- Right side of a wafer dryer's cabinet; 40 a year.
- Datum: the floor and the cabinet's front face.
- It stands on foot plates at 70 mm height; the top is at 1,456 mm. The front panel's back lies at 10 mm depth, the rear panels' inner face at 730 mm.
- From 800 mm height a 10 mm fascia leans back 10°, its outer face reaching 88 mm depth at 1,299 mm. Above it a square-cornered header fills 88 to 108 mm.
- Header, rear wall and deck are PP. The deck, with its underside at 1,299 mm, meets the wall in a watertight joint.
- Steel posts take M5 screws with 15 mm washers at depths 30 and 710 mm, heights 140, 415 and 690 mm. Head and washer are 4.9 mm high.
- Machines stand side by side: 10 mm from post to outer face, screws included.
- Load: half of cabinet and electrics, estimated at 51 × 9.81 / 2 = 250 N. Allow for 20 K of warming.

The deck's joint must hold water and its neighbours are PP, so the wall is PP too, joined by hot-gas welding. It is routed in one piece from 10 mm sheet, which fills the space between post and outer face. Its front edge follows the lower panel, the leaning fascia and the header.

PP grows much more than the steel stand. Over the 680 mm between the posts, 20 K makes 680 × 20 × 0.00013 = 1.8 mm of difference. The six screw holes are therefore 9 mm for M5, which leaves 2 mm all round and also takes up errors in the welded stand. Each sits in a 19 mm recess, 5 mm deep: the 15 mm washer can shift in it, and the 4.9 mm head stays below the surface, clear of the next machine.

The wall's edges need such room too. The front and rear panels lie against the steel posts, 720 mm apart. A wall that fills this space becomes 720 × 20 × 0.00013 = 1.9 mm too long at 20 K, and pushes the front panel off the posts. Its front edge below the fascia therefore lies at 13 mm depth, 3 mm behind that panel: 1.9 mm for growth, and 1.1 mm for errors in the wall and the stand.

The wall then grows forward from the rear panels and up from the foot plates. At the upper front screw that is 700 × 20 × 0.00013 = 1.8 mm and 620 × 20 × 0.00013 = 1.6 mm, together 2.4 mm, where a hole centred on its screw leaves 2 mm. Each hole is therefore set back and down by half of its growth, here by 0.9 mm and 0.8 mm, to 30.9 mm depth and 689.2 mm height. Cold or 20 K warmer, it lies at most 1.2 mm off its screw, which leaves 0.8 mm for errors in the stand.

A router cannot cut a sharp inside corner. A 3 mm hole where the header's corner seats gives it room, and the weld fills it.

CAD program (OpenSCAD, mm):

```openscad
// Right wall. x runs to the rear, y up from the skirt.

$fn = 96;

DEPTH = 740;
SEAM = 800;  // floor to the fascia's lower edge
SKIRT = 70;  // floor to the cabinet's lower edge
TILT = 10;  // the fascia leans back by this angle
SHEET = 10;
FASCIA_L = 507;
FLOAT_HOLE = 9;  // lets a PP panel grow on the welded stand
FLOAT_SINK = 19;
HEAD_H = 157;
HEADER_T = 20;
CORNER_RELIEF = 3;
FRONT_GAP = 3;  // lets the wall grow toward the front panel
GROWTH = 20 * 0.00013;  // of PP over steel, at 20 K
TUBE = 40;
SIDE_SCREW_ZS = [140, 415, 690];
SIN = sin(TILT);
COS = cos(TILT);
FRONT = SHEET + FRONT_GAP;
REAR = DEPTH - SHEET;
HEAD_Y = FASCIA_L * SIN;
HEAD_Z = SEAM + FASCIA_L * COS;
TOP = HEAD_Z + HEAD_H;
BAY_Y = HEAD_Y + HEADER_T;
POST_YS = [SHEET + TUBE / 2, REAR - TUBE / 2];
eps = 0.01;

// Set back and down from the screws by half of the wall's growth.
SIDE_HOLES = [for (y = POST_YS, z = SIDE_SCREW_ZS) [y + (REAR - y) * GROWTH / 2, z - (z - SKIRT) * GROWTH / 2]];

// Cuts holes of diameter d from z = 0 down to depth.
module drill(places, d, depth) {
    for (p = places)
        translate([p[0], p[1], -depth])
            cylinder(d = d, h = depth + eps);
}

module floating_holes(places, through = SHEET) {
    drill(places, FLOAT_HOLE, through + eps);
    drill(places, FLOAT_SINK, through - SHEET / 2);
}

knee = SEAM + (FRONT - SHEET / COS) / tan(TILT);
outline = [
    [FRONT, SKIRT],
    [REAR, SKIRT],
    [REAR, TOP],
    [BAY_Y, TOP],
    [BAY_Y, HEAD_Z],
    [HEAD_Y + SHEET / COS, HEAD_Z],
    [FRONT, knee]
];

translate([0, -SKIRT, 0])
    difference() {
        translate([0, 0, -SHEET])
            linear_extrude(SHEET)
                polygon(outline);
        drill([[BAY_Y, HEAD_Z]], CORNER_RELIEF, SHEET + eps);  // clears the header's corner and is filled by its weld
        floating_holes(SIDE_HOLES);
    }
```
